An electronic pipette runs one step each time a finger pulls this trigger, which should need 3.5 N at most and survive 10 N. From the throat's mid-plane, x back and y up the handle, it turns on a 2 mm steel pin at x 1.6, y 90.5, in an 11.4 mm wide opening from y 70.3 to 95, whose skin starts at x −4.2; a spring of 4.2 mm bore starts at x −7.6, y 77.5 and gives 1.2 N, rising to 1.75 N at 8°; ribs can stop it forward at x 4.3, y 63 to 64.4, and backward at x 9.5, y 73.5 to 81.5; and a 0.6 N switch plunger, 8.2 mm to one side at y 65.5, starts at x 8, switches after 0.5 mm and bottoms at 2 mm. Yearly need is 3,000, for indoor use with ethanol wipes and 1 m drops.

With the pin near the top of the wedge, a finger at y 76 has a 14.5 mm lever. The end of the swing then needs (1.75 x 13 + 0.6 x 25) / 14.5 = 2.6 N. Above about y 80 it would pass 3.5 N.

A tab hangs below the wedge inside the handle. It is 18 mm wide to reach the plunger, which it presses about 1.6 mm: enough to switch, short of bottoming. Its front rests on the lower rib. The wedge's heel meets the upper rib at about 8°, so that rib takes a hard pull instead of the switch.

The lower end drops as it swings. The body therefore stops at y 71.8, clear of the opening's edge, and a lip outside the skin runs on to y 70.3.

Acetal turns on the steel pin without a bush. The part is injection moulded as a hollow shell with 1.4 mm walls; one slide forms the step behind the lip and carries the core for the 2.1 mm pivot hole. The spring seat's base is 1.7 mm thick and ends at x −9.3, because the sloping front wall behind its lower edge lies at x −9.25. A 1.4 mm base would end at x −9.0, and the 0.25 mm gap behind it would be an undercut for the core.

CAD program (CadQuery, mm):

```python
"""Trigger."""

from math import cos, radians, sin, tan
import cadquery as cq

DRAFT = 0.7
HALF = 14.5
TRIGGER_FROM, TRIGGER_TO, TRIGGER_NOSE, TRIGGER_HALF, TRIGGER_STEP = 70.3, 94.5, (-11.5, -6.9), 5.5, (-7.4, 71.8)  # its face runs on below the step as a lip
PIVOT = (1.6, 90.5)
PIN_D = 2
SWING = 8
TAB_X = 4.4
TAB_Y = 63
STOP_X = 9.5
STOP_Y = 73.5
TRIGGER_SPRING = dict(y=77.5, start=-7.6, outer=5, wire=0.4)


def channel(rows, half, crown, corner, ends, back=10):
    """A trigger's body between two sections (y, nose): a crowned front, and sides and ends that widen toward the back. corner and ends are radii."""
    sections = []
    for (y, nose), tilt in zip(rows, (-DRAFT, DRAFT)):
        side = half - (back - nose - crown) * tan(radians(0.55))
        profile = (
            cq.Workplane("XY")
            .moveTo(nose + crown, side)
            .threePointArc((nose, 0), (nose + crown, -side))
            .lineTo(back, -half)
            .lineTo(back, half)
            .close()
        )
        section = profile.val().fillet2D(corner, profile.vertices("<X").vals())
        a = radians(tilt)
        plane = cq.Plane(origin=(0, y, 0), xDir=(cos(a), sin(a), 0), normal=(-sin(a), cos(a), 0))
        sections.append(section.moved(cq.Location(plane)))
    body = cq.Workplane(obj=cq.Solid.makeLoft(sections, True))
    for end, radius in zip(("<Y", ">Y"), ends):
        body = body.faces(end).edges("not >X").fillet(radius)
    return body


def spring_seat(spring):
    y, start, pip = spring["y"], spring["start"], spring["outer"] - 2 * spring["wire"] - 0.3
    base = cq.Workplane("YZ", origin=(start, y, 0))
    seat = base.circle((spring["outer"] + 0.2) / 2).extrude(-1.7)  # runs into the sloping front wall, so that no gap is left behind it
    seat = seat.union(base.circle(pip / 2).extrude(2, taper=5))
    bore = (pip - 2) / 2
    return seat.cut(
        cq.Workplane(
            obj=cq.Solid.makeCone(
                bore - 5 * tan(radians(1)), bore, 5, cq.Vector(start - 2, y, 0), cq.Vector(1, 0, 0)
            )
        )
    )


TRIGGER_HEEL = PIVOT[0] + (STOP_X - PIVOT[0]) * cos(radians(SWING)) - (PIVOT[1] - STOP_Y) * sin(radians(SWING))
TRIGGER_BACK = [(TAB_X + 1.5, 20), (TAB_X + 1.5, STOP_Y - 1), (TRIGGER_HEEL, STOP_Y - 0.3), (TRIGGER_HEEL, PIVOT[1] - 4), (PIVOT[0] + 2.4, PIVOT[1] + 1.2), (PIVOT[0] - 2.6, TRIGGER_TO - 0.1), (PIVOT[0] - 2.6, 140)]


def trigger_body(w=0, ends=(0.4, 2)):
    """The trigger's rounded wedge, w inside its skin."""
    low, high = TRIGGER_NOSE
    start = TRIGGER_STEP[1] + w if w else TRIGGER_FROM
    nose = lambda y: low + (high - low) * (y - TRIGGER_FROM) / (TRIGGER_TO - TRIGGER_FROM) + w
    return channel([(y, nose(y)) for y in (start, TRIGGER_TO - w)], TRIGGER_HALF - w, 3.3 - 0.65 * w, 3.5 - w, ends)


def trigger_step():
    """The gap between lip and tab."""
    return (
        cq.Workplane("XY", origin=(TRIGGER_STEP[0], TAB_Y - 3, -9.1))
        .rect(TAB_X + 0.1 - TRIGGER_STEP[0], TRIGGER_STEP[1] - TAB_Y + 3, centered=False)
        .extrude(18.2, taper=0.55)
    )


outline = cq.Workplane("XY").polyline([*TRIGGER_BACK, (-14, 140), (-14, 20)]).close().extrude(HALF, both=True)
tab = cq.Workplane("XY", origin=(TAB_X - 0.1, TAB_Y, -9)).box(1.6, TRIGGER_STEP[1] - 0.2 - TAB_Y, 18, centered=False)
pin = cq.Workplane("XY").center(*PIVOT).circle((PIN_D + 0.1) / 2).extrude(HALF, both=True)

result = (
    trigger_body()
    .cut(trigger_body(1.4, (0.8, 0.8)))
    .intersect(outline)
    .union(tab)
    .union(spring_seat(TRIGGER_SPRING))
    .cut(trigger_step())
    .cut(pin)
)
```
